A pool robot is too light at the front when flooded, and its lift-out filter needs something to hold on to. One part on the hull's floor is to do both.
- Datum: the floor's upper face, midway between the axles; x right, y rear, mm.
- Mass: at least 200 g, ahead of the datum.
- Two magnets, Ø15 x 3, sit in the filter's feet at (±70, −46) behind 1.2 of plastic. They must hold with about 20 N, and the feet rest on this part 3 above the floor.
- An inlet throat stands at x ±93.4, y −100.7 to −75.1. Two screw bosses behind it reach y −67.
- Free floor: x ±115, y −123 to −22.
- M4 screws come up through the floor at (±100, −114).
- Chlorinated water; 30,000 a year.

Holding magnets rules out the usual austenitic stainless steels, so this is ferritic 430. It may stain in chlorinated water, which is accepted on a hidden part. A flat plate 3 thick brings the filter's feet to their height and can be blanked in one stroke, outline and window together.

The outline is 216 x 87. A window of 194 x 45 clears the throat and the bosses behind it. What remains weighs 10,000 mm² × 3 × 0.0077 = 231 g. The strip behind the window is 24 wide and centred on the magnets, so each Ø15 face lies wholly over steel.

The two M4 threads are tapped in the plate itself, which saves nuts inside the hull. Corners are rounded to 8 outside and 4 in the window, and tumbling takes off the burr.

The part in CadQuery (millimetres):

```python
"""Ballast. Trims the robot in water, and is the keeper of the basket's magnets."""

import cadquery as cq

BALLAST_SCREW, BALLAST_HALF, BALLAST_Y, BALLAST_T = (100, -114), 108, (-121, -34), 3
BALLAST_CUT_HALF, BALLAST_CUT_Y = 97, (-103, -58)


def paired(*spots):
    """Each spot and its twin on the other side."""
    return [(way * x, *rest) for x, *rest in spots for way in (1, -1)]


def oblong(half, ys, r):
    """A plate with round corners; half is its half width."""
    return (
        cq.Workplane("XY")
        .moveTo(0, sum(ys) / 2)
        .rect(2 * half, ys[1] - ys[0])
        .extrude(BALLAST_T)
        .edges("|Z")
        .fillet(r)
    )


plate = (
    oblong(BALLAST_HALF, BALLAST_Y, 8)
    .cut(oblong(BALLAST_CUT_HALF, BALLAST_CUT_Y, 4))
    .pushPoints(paired(BALLAST_SCREW))
    .circle(4 / 2)  # M4
    .extrude(BALLAST_T, combine="cut")
)

result = plate
```
